This shaft brings a servo motor's torque through the middle of a reducer to three gears at its far end. Heights run from the reducer's motor-side face.

- Motor shaft: 35 mm, with a 10 × 8 mm key and an M8 thread in its end. It reaches in from −20 to about 25.
- Driven gears: 57 teeth, module 1.75, 20°, profile shift −0.3, at heights 106 to 120 on 63 mm centres. The ratio is 3.8.
- Plates with 52 mm holes surround it at 0–29 and 75–101. From 32 to 72 two discs with 54 mm holes orbit by 2.2 mm.
- No bearing supports it but the motor's own.
- It is slid in from the motor side.
- The driven member covers the far end, at 125, and has a pocket for the head of a draw bolt.
- Torque is 68 N m at a start, in both directions, in grease.
- 3,000 a year.

With only the motor's bearings behind it, the teeth must run true to the motor bore. One piece does that best: turned from 16MnCr5 bar, hobbed, carburised at the teeth, with the bore ground while the pinion is held by its pitch line. The keyed end stays soft.

A ratio of 3.8 to 57 teeth gives 15. That few would be undercut, so the profile is shifted by +0.3, which also matches the gears' −0.3. The teeth run from 99 to 120.5 and cover the gears' width, but for a 1 mm lead-in at the tips.

The body is 48 mm, close to the most that the orbiting discs allow: 27 − 2.2 − 24 leaves 0.8 mm. It keeps at least 2.5 mm of wall round the keyway and its run-out. Past the discs it tapers to a 22.5 mm neck, which twists at about 31 MPa. A 9 mm hole lets an M8 draw bolt pull the gear onto the shaft from the pinion's end. The bore is 45 mm deep, so that its floor, at 25, meets the shaft's end and stops the gear at its height. With a bore 7 mm deeper the gear could be drawn that far toward the motor, and would keep only 7.5 of the driven gears' 14 mm in mesh. A shaft 1 mm short still leaves 13.5. The run-out takes the last 6 mm of the bore, so the shaft is held over 39 mm.

The model, in CadQuery:

```python
"""Input gear."""

from math import acos, cos, degrees, pi, radians, sin, tan
import cadquery as cq

EDGE = 0.5
LEAD_IN = 1
MODULE = 1.75
PRESSURE_ANGLE = 20
PINION_TEETH = 15
SHIFT = 0.3  # plus on the pinion, minus on the spur gears
BACKLASH = 0.05
INPUT_Z0, INPUT_Z1 = -20, 120.5
INPUT_D = 48
INPUT_CONE_Z0, INPUT_CONE_Z1, INPUT_NECK_D = 72, 85, 22.5
PINION_Z = 99
MOTOR_SHAFT_D, MOTOR_BORE_L = 35, 45  # H7, for a 35 mm motor shaft, whose end meets the floor and sets the gear's height
KEY_W, KEY_R = 10, 20.8  # DIN 6885 keyway, 10 x 8
KEY_RELIEF_D, KEY_RELIEF_W = 43, 6
DRAW_SINK_D, DRAW_SINK_L, DRAW_HOLE_D = 18, 84, 9  # for an M8 draw bolt, whose head bears on the pinion's end


def polar(r, angle):
    return r * cos(radians(angle)), r * sin(radians(angle))


def section(corners):
    """Half the section of a round piece, from corners (diameter, height) or (diameter, height, chamfer)."""
    points = []
    for before, (d, z, *cut), after in zip(corners[-1:] + corners, corners, corners[1:] + corners[:1]):
        here = cq.Vector(d / 2, z)
        points += [here + (cq.Vector(p[0] / 2, p[1]) - here).normalized() * cut[0] for p in (before, after)] if cut else [here]
    return cq.Workplane("XZ").polyline(points).close()


def tip_d(teeth, shift):
    return MODULE * (teeth + 2 + 2 * shift)


def half_tooth(module, teeth, angle, shift, thinner, r):
    """Half the angle that an involute tooth spans at radius r."""
    base = module * teeth / 2 * cos(radians(angle))
    at_r = acos(min(base / r, 1))
    thickness = module * (pi / 2 + 2 * shift * tan(radians(angle))) - thinner
    return degrees(thickness / (module * teeth) + tan(radians(angle)) - radians(angle) - tan(at_r) + at_r)


def toothed(module, teeth, angle, shift, thinner, tip, height):
    """A wheel with involute teeth, the first on +X."""
    root = module * (teeth - 2.5 + 2 * shift)
    foot = max(root - 0.1, module * teeth * cos(radians(angle))) / 2
    radii = [foot + (tip / 2 - foot) * (k / 5) ** 1.5 for k in range(6)]
    left = [polar(r, half_tooth(module, teeth, angle, shift, thinner, r)) for r in radii]
    right = [(x, -y) for x, y in left]
    tooth = (
        cq.Workplane("XY")
        .moveTo(*left[0])
        .spline(left[1:], includeCurrent=True)
        .threePointArc((tip / 2, 0), right[-1])
        .spline(right[-2::-1], includeCurrent=True)
        .lineTo(right[0][0] * 0.9, right[0][1] * 0.9)
        .lineTo(left[0][0] * 0.9, left[0][1] * 0.9)
        .close()
        .extrude(height)
    )
    wheel = cq.Workplane("XY").circle(root / 2).extrude(height)
    for k in range(teeth):
        wheel = wheel.union(tooth.rotate((0, 0, 0), (0, 0, 1), 360 * k / teeth))
    return wheel


tip, floor = tip_d(PINION_TEETH, SHIFT), INPUT_Z0 + MOTOR_BORE_L
shaft = section([
    (MOTOR_SHAFT_D, INPUT_Z0, EDGE), (INPUT_D, INPUT_Z0, LEAD_IN),
    (INPUT_D, INPUT_CONE_Z0), (INPUT_NECK_D, INPUT_CONE_Z1), (INPUT_NECK_D, PINION_Z), (tip, PINION_Z), (tip, INPUT_Z1, LEAD_IN),
    (DRAW_HOLE_D, INPUT_Z1), (DRAW_HOLE_D, INPUT_Z0 + DRAW_SINK_L), (DRAW_SINK_D, INPUT_Z0 + DRAW_SINK_L), (DRAW_SINK_D, floor),
    (KEY_RELIEF_D, floor), (KEY_RELIEF_D, floor - KEY_RELIEF_W), (MOTOR_SHAFT_D, floor - KEY_RELIEF_W),
]).revolve(360, (0, 0), (0, 1))

pinion_l = INPUT_Z1 - PINION_Z
gaps = (
    cq.Workplane("XY")
    .circle(tip)
    .extrude(pinion_l)
    .cut(toothed(MODULE, PINION_TEETH, PRESSURE_ANGLE, SHIFT, BACKLASH, tip + 0.2, pinion_l))
    .translate((0, 0, PINION_Z))
)
keyway = (
    cq.Workplane("XY", origin=(0, 0, INPUT_Z0))
    .box(KEY_R, KEY_W, MOTOR_BORE_L - KEY_RELIEF_W, centered=(False, True, False))
)

result = shaft.cut(gaps).cut(keyway)
```
